- Keeps a motor coil off the iron where its wire turns round the end of a stator tooth. Twelve a motor, 48,000 a year.
- Datum: end face of the stack, and the motor's axis.
- Tooth: 4.2 mm wide out to radius 27.6, where the yoke begins, with a wider shoe between radius 18 and 19. A 1.1 mm hole lies at radius 29.1.
- Slot liners on both sides of the tooth stand 2.5 mm out of the stack.
- Coil: 0.75 mm wire, pulled tight in layers. It builds up 4.8 mm thick at the yoke and 2.3 at the shoe.
- Room: housing bore 60.4 mm, rotor 35 mm across, next part 9.8 mm from the stack.
- The twelve teeth are wound with the stack opened flat, then rolled into a ring.
- Winding near 125 °C, with a cut-out at 140 °C.

Tight wire on a sheared steel edge would cut its enamel, so the tooth gets a moulded saddle with R1 edges. It is 3.4 mm high, which lifts the wire 0.9 mm clear of the liners' ends.

On that saddle the coil reaches 8.2 mm from the stack at the yoke and 5.7 at the shoe. A cheek of 8.7 mm and a lip of 6 mm therefore hold in every layer and stay below the 9.8 mm limit. The cheek is 12.4 mm wide, less than its share of the ring, so neighbours do not meet when the stack is rolled shut.

PPS with 40% glass stays stiff above the cut-out temperature and fills thin walls. The saddle is hollowed from below to walls of 1.3 mm, so that it does not sink as it cools. A 1 mm peg, 1.5 long, locates the cap in the yoke until the coil ties it down. Cheek and lip have 0.6° of draft.

The part in CadQuery (millimetres):

```python
"""Front insulator. The cap on one end of a tooth: a rounded saddle between the two liners, with a cheek on the yoke and a lip on the shoe."""

import math
import cadquery as cq

LEAD_IN = 0.5
SLOTS, TOOTH_W = 12, 4.2
TOOTH_PITCH = 360 / SLOTS
SLOT_MOUTH_W = 2.4
SHOE_R = 19
YOKE_R = 27.6
PEG_R = 29.1
PEG_D = 1
PEG_L = 1.5
INSULATOR_D, INSULATOR_BORE, INSULATOR_W, INSULATOR_H = 59.8, 36.1, 12.4, 8.7
SADDLE_H, SADDLE_R, SADDLE_WALL, TOOTH_LIP_H, MOULD_DRAFT = 3.4, 1, 1.3, 6, 0.6


def tan(degrees):
    return math.tan(math.radians(degrees))


def polar(r, degrees):
    return r * math.cos(math.radians(degrees)), r * math.sin(math.radians(degrees))


def turned(x, y, degrees):
    return polar(math.hypot(x, y), math.degrees(math.atan2(y, x)) + degrees)


def beside_slot(along, off):
    """A point so far along a slot and so far off its middle, toward the tooth that lies along x."""
    return turned(along, -off, TOOTH_PITCH / 2)


def slot_half_width(r):
    return r * tan(TOOTH_PITCH / 2) - TOOTH_W / 2 / math.cos(math.radians(TOOTH_PITCH / 2))


SHOE_ROOT, SHOE_TIP = beside_slot(SHOE_R, slot_half_width(SHOE_R)), beside_slot(SHOE_R, SLOT_MOUTH_W / 2)


def saddle_core():
    """The hollow under an insulator's saddle."""
    return (
        cq.Workplane("XY")
        .center((SHOE_ROOT[0] + YOKE_R) / 2, 0)
        .slot2D(YOKE_R - SHOE_ROOT[0], TOOTH_W - 2 * SADDLE_WALL)
        .extrude(SADDLE_H - SADDLE_WALL, taper=2)
    )


saddle = (
    cq.Workplane("YZ")
    .workplane(offset=SHOE_ROOT[0] - LEAD_IN)
    .center(0, SADDLE_H / 2)
    .rect(TOOTH_W, SADDLE_H)
    .extrude(YOKE_R - SHOE_ROOT[0] + 2 * LEAD_IN)
    .edges("|X and >Z")
    .fillet(SADDLE_R)
)

cheek_x = math.sqrt((INSULATOR_D / 2) ** 2 - (INSULATOR_W / 2) ** 2)
cheek = (
    cq.Workplane("XY")
    .moveTo(YOKE_R, -INSULATOR_W / 2)
    .lineTo(cheek_x, -INSULATOR_W / 2)
    .threePointArc((INSULATOR_D / 2, 0), (cheek_x, INSULATOR_W / 2))
    .lineTo(YOKE_R, INSULATOR_W / 2)
    .close()
    .extrude(INSULATOR_H, taper=MOULD_DRAFT)
)

bore_end = beside_slot(math.sqrt((INSULATOR_BORE / 2) ** 2 - (SLOT_MOUTH_W / 2) ** 2), SLOT_MOUTH_W / 2)
lip = (
    cq.Workplane("XY")
    .moveTo(bore_end[0], -bore_end[1])
    .lineTo(SHOE_TIP[0], -SHOE_TIP[1])
    .lineTo(SHOE_ROOT[0], -SHOE_ROOT[1])
    .lineTo(*SHOE_ROOT)
    .lineTo(*SHOE_TIP)
    .lineTo(*bore_end)
    .threePointArc((INSULATOR_BORE / 2, 0), (bore_end[0], -bore_end[1]))
    .close()
    .extrude(TOOTH_LIP_H, taper=MOULD_DRAFT)
)

peg = (
    cq.Workplane("XY")
    .center(PEG_R, 0)
    .circle(PEG_D / 2)
    .extrude(-PEG_L)
    .faces("<Z")
    .chamfer(PEG_D / 5)
)

result = saddle.union(cheek).union(lip).cut(saddle_core()).union(peg)
```
